Please design the large first-stage gear of a manual hoist. Two are used, one each side of an 8-tooth drive pinion, so 16,000 a year. Each passes 62 N m to its own shaft, half more at proof.

The pinion is module 1.5, 20 degrees, profile shift +0.6, with centres 46.5 mm apart and a ratio of 6.75. The shaft has ten teeth of module 2, shift +0.65, topped to 23 mm and 17.6 mm at the roots. They end at a shoulder. From that shoulder a bush flange lies 10.4 mm outward and another gear 1.4 mm inward. A cover leaves 85 mm across, centred on the shaft.

Both shafts also drive one common gear and must share its load. When assembled correctly, a tooth of the drive pinion and a tooth of the common gear both point straight at each shaft. The fitter has to be able to find that position by eye. The gears run in grease.

The ratio gives 54 teeth. With a profile shift of −0.6, opposite to the pinion's, they keep the 46.5 mm centres. The tip diameter is 82.2 mm, which clears the cover by more than 1 mm on each side.

The gear is a plain disc 10 mm thick, with a toothed bore that fits the shaft's own teeth. The bore's ribs stand 2 mm high. Torque presses them with 62 N m / 10.5 mm / (10 × 10 × 2 mm) = 30 MPa, so no longer hub is needed.

Moving the disc by one shaft tooth shifts its rim by 54 / 10 = 5.4 teeth, so its angle on the shaft matters. A 4 mm hole, 29 mm from the centre, marks the line where a space in the rim and a space between the shaft's teeth coincide. The fitter turns both holes toward the drive pinion.

Rim, face and bore are turned in one chucking. Bore, teeth and hole are then cut in time with each other, and the 20MnCr5 is carburised.

The part in CadQuery (millimetres):

```python
"""Disc gear."""

from math import acos, atan2, cos, degrees, hypot, pi, radians, sin, tan
import cadquery as cq

DISC_GEAR = (1.5, 54, -0.6, 82.2)
LOAD_PINION = (2, 10, 0.65, 26)
BACKLASH = 0.1
DISC_T = 10
DISC_BORE = 19
DISC_SPLINE = 23
TIMING_AT, TIMING_D = (0, 29), 4  # the two shafts share the load when the marks of both disc gears face the drive pinion


def polar(radius, angle):
    return radius * cos(radians(angle)), radius * sin(radians(angle))


def toothed(module, teeth, shift, tip, backlash=BACKLASH):
    """Section of a hobbed 20 degree spur gear with a tooth on +x."""
    alpha, pitch_r, corner = radians(20), module * teeth / 2, 0.3 * module
    thick = module * (pi / 2 + 2 * shift * tan(alpha)) - backlash
    deep = module * (1.25 - shift) - corner
    flank = []
    for slope in (pi / 2, radians(45), radians(28), alpha):  # the root fillet that the hob's corner leaves
        x, y = deep / tan(slope) + corner * cos(slope), pitch_r - deep - corner * sin(slope)
        flank.append((hypot(x, y), (thick / 2 + deep * tan(alpha) + corner / cos(alpha) + deep / tan(slope)) / pitch_r - atan2(x, y)))
    for r in [flank[-1][0] + (tip / 2 - flank[-1][0]) * share for share in (0.15, 0.4, 0.7, 1)]:  # the involute
        pressure = acos(pitch_r * cos(alpha) / r)
        flank.append((r, thick / 2 / pitch_r + tan(alpha) - alpha - tan(pressure) + pressure))
    section = cq.Workplane("XY")
    for k in range(teeth):
        rise, fall, following = ([polar(r, (k + step) * 360 / teeth + way * degrees(a)) for r, a in flank] for step, way in ((0, -1), (0, 1), (1, -1)))
        section = (
            section.spline(rise)
            .threePointArc(polar(tip / 2, k * 360 / teeth), fall[-1])
            .spline(fall[::-1])
            .lineTo(*following[0])
        )
    return section.close()


def disc_spline():
    return toothed(*LOAD_PINION[:3], DISC_SPLINE + 0.06, backlash=0.02)


gear = (
    toothed(*DISC_GEAR)
    .extrude(DISC_T)
    .cut(disc_spline().extrude(DISC_T))
    .faces(">Z")
    .workplane(origin=(0, 0, DISC_T))
    .hole(DISC_BORE)
    .pushPoints([TIMING_AT])
    .hole(TIMING_D)
)

result = gear
```
